- Carries motor, angle sensor and gear pins of a slim wing servo. 30,000 a year; dry, dusty.
- Datum: output axis; servo bottom z = 0; lead end +y. Covers join at z 2 and 17.2. Outline: 30 × 10.8 mm, y −24.3 to 5.7.
- Motor: 8.5 × 14, y −17.55, front z 16, nose 3.6.
- Pins: 1.2 mm; y −6.75, foot z 14.4; y −12.15, foot z 15. Hubs turn above z 18.25 and 17.3.
- Bearing: 6 × 2, z 16–18. Sensor: 8 mm body, shoulder z 13.2, 4.5 mm pilot, lug seated at z 10.4, screw (2.6, −4.7).
- Top cover's gear room: 9.2 mm wide, rounded about the output.
- Output rib: 1.4 wide, 4.35 radius, underside z 18.2, along +y at neutral. Stop it at ±90° against 0.259 N m, clear of 8.7 mm wheels at y −6.75 (from z 18.35) and −12.15 (from z 17.4).
- Board: 8.6 × 14.4, centre y −4.7, top z 3.2.
- Boot neck: 3.1 × 5.2, z 5.5, +y wall.
- Bottom cover's tongues: in the boot's slot, 2.64 wide, up to z 3.2; in the motor's glue channel, 4.04 wide, y −23.32 to −22.52, up to z 2.9.
- Screws: 1.2 mm; x ±3.95, y 4.25 and −22.85.

Motor, sensor and board enter from below, so the piece is a cup: open at z 2 and closed by a deck at the top. Glass-filled nylon is injection moulded, with the mould parted at the open rim and 0.5° of draft narrowing the outside toward the deck.

The motor's pocket leaves 1.0 mm of side wall, with a gap and a side channel for glue. The deck is only 1.2 mm thick, too shallow to hold a pin upright. Bosses and pads deepen the seats to 3.8 mm for the near pin and 2.25 mm for the far one, each moulded 0.015 mm tight.

Crush ribs centre the bearing and the sensor's pilot without a precise bore. A 9.14 mm spigot and two lips line up the top cover.

The stop posts rise to z 19.35 and overlap the rib by 1.15 mm. At 0.259 N m the contact carries about 70 N, or some 50 MPa, which needs a test. Their backs are cut away round the neighbouring wheel.

The model, in FreeCAD:

```python
"""Middle case."""

import FreeCAD as App
import Part
from FreeCAD import Vector
from math import acos, degrees, radians, sin, tan

LENGTH = 30
WIDTH = 10.8
NEAR_END = 5.7  # the lead end, from the output axis
FAR_END = NEAR_END - LENGTH
MIDDLE = NEAR_END - LENGTH / 2
CORNER_R = 1.0
DRAFT = 0.5
WALL, END_WALL = 0.8, 0.9
LEAD_IN = 0.3  # at the mouth of each seat
LID_Z = 2.0
SEAM_Z = 17.2
SEAM_INSET = (SEAM_Z - LID_Z) * tan(radians(DRAFT))  # the middle case narrows from its open end toward the deck
GEAR_ROOM_R = 4.6
SCREW_X = 3.95
SCREW_INSET = 1.45
SCREW_SPOTS = [(x, y) for y in (NEAR_END - SCREW_INSET, FAR_END + SCREW_INSET) for x in (-SCREW_X, SCREW_X)]
SCREW_HOLE_D = 1.4
PILOT_D = 1.0
COLUMN_R = 1.5
MOTOR_D = 8.5
MOTOR_TOP = 16
NOSE_D = 3.6
GLUE_WAY_W = 4.2
GLUE_GAP = 0.15


class Gear:
    def __init__(self, teeth, shift, addendum, backlash):
        self.teeth = teeth
        self.shift = shift
        self.addendum = addendum
        self.backlash = backlash


MODULE = 0.3  # in every stage, as no finer hob is at hand
FAST_BACKLASH = 0.01
SLOW_BACKLASH = 0.012
PINION, WHEEL = Gear(8, 0.6, 0.8, FAST_BACKLASH), Gear(28, -0.6, 1.1, FAST_BACKLASH)  # the pinion is topped, to keep a land on its tips
LAST_PINION, OUTPUT_WHEEL = Gear(17, 0.5, 1, SLOW_BACKLASH), Gear(28, -0.5, 1, SLOW_BACKLASH)
CENTRES = MODULE * (PINION.teeth + WHEEL.teeth) / 2
NEAR_PIN_Y = -MODULE * (LAST_PINION.teeth + OUTPUT_WHEEL.teeth) / 2
FAR_PIN_Y = NEAR_PIN_Y - CENTRES
MOTOR_Y = FAR_PIN_Y - CENTRES
PIN_D = 1.2
PIN_GRIP = 0.015  # each pin is pressed to the floor of its seat in the deck; its top is a push fit in the cover
NEAR_PIN_Z = 14.4
FAR_PIN_Z = 15
PIN_BOSS_D = 2.8
END_PLAY = 0.05  # at each of a pin's three thrust faces
HUB_PROUD = 0.1
WHEEL_GAP = 0.25
EDGE_BREAK = 0.1
FAST_WHEEL_T = 0.7
FIRST_Z = SEAM_Z + 0.2  # the underside of each wheel
SECOND_Z = FIRST_Z + FAST_WHEEL_T + WHEEL_GAP
LOWER_BEARING, LOWER_BEARING_Z = (3, 6, 2), 16  # MR63
LOWER_BEARING_TOP = LOWER_BEARING_Z + LOWER_BEARING[2]
SEAT_RIBS, SEAT_RIB_R, SEAT_PLAY, SEAT_GRIP = 8, 0.4, 0.1, 0.09  # crush ribs grip the outer rings and the potentiometer's pilot
STOP_RIB_W = 1.4
STOP_POST_BORE, STOP_POST_D, STOP_POST_H, STOP_POST_GAP = 6.26, 9.06, 1.35, 0.2
POT_D = 8.0
POT_H = 3.6
POT_TOP = 13.2
POT_PILOT_D = 4.5
POT_BODY_PLAY, POT_ROOM_TOP, POT_COLLAR_D = 0.1, 15.1, 6.3
POT_SCREW = (2.6, -4.7)
POT_LUG_T = 0.8
BAY_TOP, POT_SEAT_Y = POT_TOP - POT_H + POT_LUG_T, -3.5
BOARD_T = 0.8
BOARD_Z = 2.4
LEDGE_X, LEDGE_W, LEDGE_SPOTS = 3.7, 1.1, (-9.0, 2.3)
LIP_Y, LIP_L, LIP_T, LIP_H, LIP_PLAY = -18.55, 5, 1.1, 2.5, 0.03  # the lips enter the top cover before the pins do
BOOT_Z = 5.5
BOOT_NECK = (3.1, 5.2)
BOOT_SQUEEZE = 0.3  # the slot's sides and the bottom cover's tongue press the neck on to the lead
UP, DOWN = Vector(0, 0, 1), Vector(0, 0, -1)


def tip_d(gear):
    return MODULE * (gear.teeth + 2 * gear.addendum + 2 * gear.shift)


def line_between(a, b):
    """A line from the end of edge a to the start of edge b."""
    return Part.makeLine(a.valueAt(a.LastParameter), b.valueAt(b.FirstParameter))


def rectangle(x, y, z, width, length, r=0):
    """A rectangle centred on x, y, with corners of radius r."""
    signs = ((1, 1), (-1, 1), (-1, -1), (1, -1))
    corners = [Vector(x + i * (width / 2 - r), y + j * (length / 2 - r), z) for i, j in signs]
    if r == 0:
        return Part.makePolygon(corners + corners[:1])
    arcs = [Part.makeCircle(r, c, UP, 90 * i, 90 * i + 90) for i, c in enumerate(corners)]
    edges = []
    for arc, following in zip(arcs, arcs[1:] + arcs[:1]):
        edges += [arc, line_between(arc, following)]
    return Part.Wire(edges)


def drafted_block(x, y, z, width, length, height, r=0, draft=DRAFT):
    """A block that narrows away from z; a negative height runs downward."""
    inset = abs(height) * tan(radians(draft))
    start = rectangle(x, y, z, width, length, r)
    end = rectangle(x, y, z + height, width - 2 * inset, length - 2 * inset, r - inset if r else 0)
    return Part.makeLoft([start, end], True, True)


def drafted_round(x, y, z, r, height, draft=DRAFT):
    """A round boss that narrows away from z; a negative height runs downward."""
    inset = abs(height) * tan(radians(draft))
    return Part.makeCone(r, r - inset, abs(height), Vector(x, y, z), UP if height > 0 else DOWN)


def pocket_outline(z, inset):
    """The motor's circle and the glue's way, drawn in by inset, with the corners between them rounded to match."""
    r, half_w = MOTOR_D / 2 + GLUE_GAP, GLUE_WAY_W / 2
    turn = degrees(acos(half_w / r))
    corner_y = MOTOR_Y - r * sin(radians(turn))
    end_y = FAR_END + END_WALL + inset
    circle = Part.makeCircle(r - inset, Vector(0, MOTOR_Y, z), UP, -turn, 180 + turn)
    left = Part.makeCircle(inset, Vector(-half_w, corner_y, z), DOWN, -turn, 0)
    right = Part.makeCircle(inset, Vector(half_w, corner_y, z), DOWN, 180, 180 + turn)
    end = Part.makeLine(Vector(inset - half_w, end_y, z), Vector(half_w - inset, end_y, z))
    return Part.Wire([circle, left, line_between(left, end), end, line_between(end, right), right])


def seat(x, y, z, d, depth, lead=LEAD_IN, flare=0.5):
    """A round seat with a lead-in at its mouth z, flare times as wide as deep; a negative depth runs downward."""
    way = UP if depth > 0 else DOWN
    mouth = Vector(x, y, z)
    hole = Part.makeCone(d / 2 + lead * flare, d / 2, lead, mouth, way)
    return hole.fuse(Part.makeCylinder(d / 2, abs(depth) - lead, mouth + way * lead, way))


def ribbed_seat(z, d, depth):
    """A seat on the output axis with crush ribs, whose ends are bevelled behind its mouth z."""
    way, rib_d = 1 if depth > 0 else -1, d - SEAT_GRIP
    hole = seat(0, 0, z, d + SEAT_PLAY, depth, LEAD_IN / 2)
    rib = Part.makeCylinder(SEAT_RIB_R, abs(depth), Vector(rib_d / 2 + SEAT_RIB_R, 0, z + way * LEAD_IN), Vector(0, 0, way))
    for i in range(SEAT_RIBS):
        hole = hole.cut(rib.rotated(Vector(0, 0, 0), UP, 360 * i / SEAT_RIBS))
    return hole.fuse(seat(0, 0, z + way * LEAD_IN, rib_d - SEAT_PLAY, 2 * way * LEAD_IN, LEAD_IN - 0.04))


def board_bay():
    """The room under the deck, less the motor's sleeve, the near screws' columns and the potentiometer's seat."""
    depth = MOTOR_TOP - LID_Z
    sleeve_r = MOTOR_D / 2 + END_WALL
    bay_l = NEAR_END - END_WALL - MOTOR_Y - MOTOR_D / 2
    bay = drafted_block(0, NEAR_END - END_WALL - bay_l / 2, LID_Z, WIDTH - 2 * END_WALL, bay_l, depth, 0.5)
    bay = bay.cut(Part.makeCone(sleeve_r, sleeve_r + depth * tan(radians(DRAFT)), depth, Vector(0, MOTOR_Y, LID_Z)))
    for x, y in SCREW_SPOTS[:2]:
        bay = bay.cut(drafted_round(x, y, BAY_TOP, COLUMN_R + 0.1, LID_Z - BAY_TOP))
    bay = bay.cut(drafted_round(0, 0, MOTOR_TOP, POT_D / 2 + END_WALL, BAY_TOP - MOTOR_TOP))
    for x, y in ((-WIDTH / 2, POT_SEAT_Y), (POT_SCREW[0] - COLUMN_R, POT_SCREW[1] - COLUMN_R)):
        bay = bay.cut(drafted_block(x + LENGTH / 2, y + LENGTH / 2, MOTOR_TOP, LENGTH, LENGTH, BAY_TOP - MOTOR_TOP, COLUMN_R / 2))
    return bay


case = drafted_block(0, MIDDLE, LID_Z, WIDTH, LENGTH, SEAM_Z - LID_Z, CORNER_R)

# Motor pocket, with a way for the glue
pocket_inset = (MOTOR_TOP - LID_Z) * tan(radians(DRAFT))
case = case.cut(Part.makeLoft([pocket_outline(LID_Z, 0.002), pocket_outline(MOTOR_TOP, pocket_inset)], True, True))
case = case.cut(seat(0, MOTOR_Y, MOTOR_TOP, NOSE_D + 0.05, SEAM_Z - MOTOR_TOP, EDGE_BREAK))

# Board bay and its ledges
case = case.cut(board_bay())
for y, top in zip(LEDGE_SPOTS, (MOTOR_TOP, BAY_TOP)):
    for side in (-1, 1):
        case = case.fuse(drafted_block(side * (LEDGE_X + LEDGE_W / 2), y, top, LEDGE_W, LEDGE_W, BOARD_Z + BOARD_T - top))
case = case.removeSplitter()

# Potentiometer's room, the collar that centres its pilot, and its screw's pilot
case = case.cut(seat(0, 0, BAY_TOP, POT_D + 2 * POT_BODY_PLAY, POT_ROOM_TOP - BAY_TOP, LEAD_IN / 2))
case = case.fuse(drafted_round(0, 0, POT_ROOM_TOP, POT_COLLAR_D / 2, POT_TOP + POT_BODY_PLAY - POT_ROOM_TOP, 2 * DRAFT))
case = case.cut(ribbed_seat(POT_TOP + POT_BODY_PLAY, POT_PILOT_D, LOWER_BEARING_Z - POT_TOP))
case = case.cut(seat(*POT_SCREW, BAY_TOP, PILOT_D, MOTOR_TOP - BAY_TOP, LEAD_IN / 2))

# Bearing boss, which is the top cover's spigot, and the stop posts
boss = Part.makeCylinder(GEAR_ROOM_R - LIP_PLAY, LOWER_BEARING_TOP - SEAM_Z, Vector(0, 0, SEAM_Z))
boss = boss.makeChamfer(LEAD_IN / 2, [e for e in boss.Edges if e.BoundBox.ZMin > LOWER_BEARING_TOP - 0.01])
case = case.fuse(boss)
post_h = LOWER_BEARING_TOP + STOP_POST_H - SEAM_Z
posts = Part.makeCylinder(STOP_POST_D / 2, post_h, Vector(0, 0, SEAM_Z))
posts = posts.cut(Part.makeCylinder(STOP_POST_BORE / 2, post_h, Vector(0, 0, SEAM_Z)))
posts = posts.cut(Part.makeBox(WIDTH, WIDTH, post_h, Vector(-WIDTH / 2, -STOP_RIB_W / 2, SEAM_Z)))
posts = posts.cut(Part.makeCylinder(tip_d(WHEEL) / 2 + STOP_POST_GAP, post_h, Vector(0, NEAR_PIN_Y, SEAM_Z)))
case = case.fuse(posts).removeSplitter()
case = case.cut(ribbed_seat(LOWER_BEARING_TOP, LOWER_BEARING[1], -LOWER_BEARING[2]))

# Bosses of the gear pins under the deck
case = case.fuse(drafted_round(0, NEAR_PIN_Y, MOTOR_TOP, PIN_BOSS_D / 2, NEAR_PIN_Z - WALL - MOTOR_TOP, 2 * DRAFT))
case = case.fuse(drafted_block(0, FAR_PIN_Y + 0.3, MOTOR_TOP, PIN_BOSS_D, 2.2, FAR_PIN_Z - WALL - MOTOR_TOP, draft=2 * DRAFT))

# Their thrust pads and seats; the near pad is open where the first wheel passes
near_pad_z, far_pad_z = (z - HUB_PROUD - END_PLAY for z in (SECOND_Z, FIRST_Z))
case = case.cut(seat(0, NEAR_PIN_Y, SEAM_Z, PIN_D - PIN_GRIP, NEAR_PIN_Z - SEAM_Z))
case = case.fuse(Part.makeBox(
    PIN_BOSS_D,
    PIN_D / 4 - NEAR_PIN_Y - LOWER_BEARING[1] / 2 - WALL,
    near_pad_z - SEAM_Z + LEAD_IN,
    Vector(-PIN_BOSS_D / 2, NEAR_PIN_Y - PIN_D / 4, SEAM_Z - LEAD_IN),
))
case = case.fuse(Part.makeCylinder(PIN_BOSS_D / 2, far_pad_z - SEAM_Z, Vector(0, FAR_PIN_Y, SEAM_Z)))
case = case.removeSplitter()
for y, top, floor in ((NEAR_PIN_Y, near_pad_z, NEAR_PIN_Z), (FAR_PIN_Y, far_pad_z, FAR_PIN_Z)):
    case = case.cut(seat(0, y, top, PIN_D - PIN_GRIP, floor - top))

# Lips that line up the top cover's far end
for side in (-1, 1):
    case = case.fuse(drafted_block(side * (GEAR_ROOM_R - LIP_PLAY - LIP_T / 2), LIP_Y, SEAM_Z, LIP_T, LIP_L, LIP_H, draft=4))

# Screw holes and the boot's slot
for x, y in SCREW_SPOTS:
    case = case.cut(Part.makeCone(SCREW_HOLE_D / 2 + SEAM_INSET, SCREW_HOLE_D / 2, SEAM_Z - LID_Z, Vector(x, y, LID_Z)))
slot_w = BOOT_NECK[0] - BOOT_SQUEEZE
slot_top = BOOT_Z + BOOT_NECK[1] / 2
slot_top_w = slot_w - 2 * (slot_top - LID_Z) * tan(radians(DRAFT))
slot = Part.Face(Part.makePolygon([
    Vector(-slot_w / 2, NEAR_END, LID_Z),
    Vector(slot_w / 2, NEAR_END, LID_Z),
    Vector(slot_top_w / 2, NEAR_END, slot_top),
    Vector(-slot_top_w / 2, NEAR_END, slot_top),
    Vector(-slot_w / 2, NEAR_END, LID_Z),
]))
case = case.cut(slot.extrude(Vector(0, -2 * END_WALL, 0)))

result = case.removeSplitter()
Part.show(result)
```
